Mount a NEMA 17 stepper behind a bearing plate, in line with a ball screw. The plate's rear face is zero.

The plate has a 24 mm bore, 5.8 mm deep, and three M3 holes tapped 6.5 mm deep on a 31 mm circle, at 30°, 150° and 270° from the horizontal. The screw's 5 mm shaft ends 7.2 mm behind zero. The motor has a 22 mm pilot 2 mm high, a shaft 12 mm long, and through holes on a 31 mm square; its screws come from behind and stand 5 mm out of its face.

The coupling, 16 mm across, spans -0.3 to 16.7 mm and allows 0.1 mm of offset. The heads of its clamp screws stand out of it and sweep a circle of 17 mm. Its two clamp screws, at 2.4 and 14.1 mm and 5 mm beside the axis, are tightened from above. Torque is 0.42 N m. The room, inside the sponge gaskets of the cover that slides over the bracket, is 43.4 mm square less 7 mm corners, but its sides curve in above the axis and are 41.9 mm apart 15 mm up. Yearly need: 2,000.

The coupling forgives only 0.1 mm, so the bracket locates by pilots and uses its screws only to clamp. It is milled from 6061: a 24 mm spigot, 2.5 mm long, enters the plate, and a 22 mm recess takes the motor's pilot.

A length of 20.2 mm keeps the two shaft ends 1 mm apart. The 19 mm bore clears the coupling by 1.5 mm, and the heads of its clamp screws by 1 mm. Outside, the bracket follows the motor, 42 mm square with 6 mm corners. 15 mm above the axis both brush the gaskets by 0.04 mm a side, and the sponge gives way.

Three M3 screws go in from the motor's side, down counterbores that leave a 4.5 mm floor, so their heads are sunk before the motor covers them. Four M3 holes, tapped 7 mm deep, take the motor's screws.

A window in the top, 18 x 14 mm with 3.5 mm corners, lets a key reach both clamp screws. Without it the coupling could not be tightened once the motor is on.

The model, in CadQuery:

```python
"""Motor bracket."""

import math
import cadquery as cq

LEAD_IN = 0.3
FIT = 0.03  # comes off a pilot's diameter
BODY_L = 166
JOURNAL_L = 18.5
DRIVE_L = 8.5
PLATE_T = 8
NOSE_L = 16.8
RETAINER_L = 7
M3_HOLE = 3.4
M3_DRILL = 2.5
M3_CBORE = 6.2
BRACKET_L = 20.2
BRACKET_BORE = 19
SPIGOT_D = 24
SPIGOT_L = 2.5
BRACKET_PCD, BRACKET_ANGLES, BRACKET_FLOOR, WINDOW, WINDOW_R = 31, (30, 150, 270), 4.5, (18, 14), 3.5
COUPLING_L = 17
COUPLING_HUB = 7.5
MOTOR_W = 42
MOTOR_CHAMFER = 6
MOTOR_PITCH = 31
MOTOR_PILOT = 22
MOTOR_PILOT_L = 2
MOTOR_TAP_L = 7
REGISTER_L = 2
AT_BODY = 0
AT_PLATE = AT_BODY + BODY_L
AT_COVER = AT_PLATE + PLATE_T
AT_BRACKET = AT_COVER + REGISTER_L
AT_RETAINER = AT_PLATE - NOSE_L
AT_BEARING = AT_RETAINER + RETAINER_L
AT_COUPLING = AT_BEARING + JOURNAL_L + DRIVE_L - COUPLING_HUB
WINDOW_Z = AT_COUPLING + COUPLING_L / 2 - AT_BRACKET


def polar(radius, degrees):
    return radius * math.cos(math.radians(degrees)), radius * math.sin(math.radians(degrees))


def grid(across, high):
    return [(sx * across / 2, sy * high / 2) for sx, sy in ((1, 1), (-1, 1), (-1, -1), (1, -1))]


MOTOR_HOLES = grid(MOTOR_PITCH, MOTOR_PITCH)
BRACKET_HOLES = [polar(BRACKET_PCD / 2, a) for a in BRACKET_ANGLES]


def half_section(*corners):
    """Half of a round piece's section, from (diameter, z) corners."""
    return cq.Workplane("XZ").polyline([(d / 2, z) for d, z in corners]).close()


def tapped(d, drill, tap_l, drill_l):
    """A blind tapped hole that runs from z = 0 along +z, with the drill's point."""
    return half_section(
        (0, 0), (d, 0), (d, tap_l), (drill, tap_l), (drill, drill_l), (0, drill_l + 0.3 * drill)
    ).revolve(360, (0, 0, 0), (0, 1, 0))


def chamfered_square(width, corner, length):
    return cq.Workplane("XY").rect(width, width).extrude(length).edges("|Z").chamfer(corner)


c, spigot, seat = LEAD_IN, SPIGOT_D - FIT, BRACKET_L - MOTOR_PILOT_L - 0.5

register = half_section(
    (0, 0), (spigot, 0), (spigot, c - SPIGOT_L), (spigot - 2 * c, -SPIGOT_L), (0, -SPIGOT_L)
).revolve(360, (0, 0, 0), (0, 1, 0))

bore = half_section(
    (0, -SPIGOT_L),
    (BRACKET_BORE, -SPIGOT_L),
    (BRACKET_BORE, seat),
    (MOTOR_PILOT, seat),
    (MOTOR_PILOT, BRACKET_L - c),
    (MOTOR_PILOT + 2 * c, BRACKET_L),
    (0, BRACKET_L),
).revolve(360, (0, 0, 0), (0, 1, 0))

bracket = (
    chamfered_square(MOTOR_W, MOTOR_CHAMFER, BRACKET_L)
    .union(register)
    .cut(bore)
    .faces(">Z")
    .workplane(origin=(0, 0, 0))
    .pushPoints(BRACKET_HOLES)
    .cboreHole(M3_HOLE, M3_CBORE, BRACKET_L - BRACKET_FLOOR)
)

motor_tap = tapped(3, M3_DRILL, MOTOR_TAP_L, MOTOR_TAP_L + 1.5).rotate((0, 0, 0), (1, 0, 0), 180)
for x, y in MOTOR_HOLES:
    bracket = bracket.cut(motor_tap.translate((x, y, BRACKET_L)))

# the key reaches the coupling's screws through this window
window = (
    cq.Workplane("XZ", origin=(0, 0, WINDOW_Z))
    .placeSketch(cq.Sketch().rect(*WINDOW).vertices().fillet(WINDOW_R))
    .extrude(-MOTOR_W / 2)
)

result = bracket.cut(window)
```
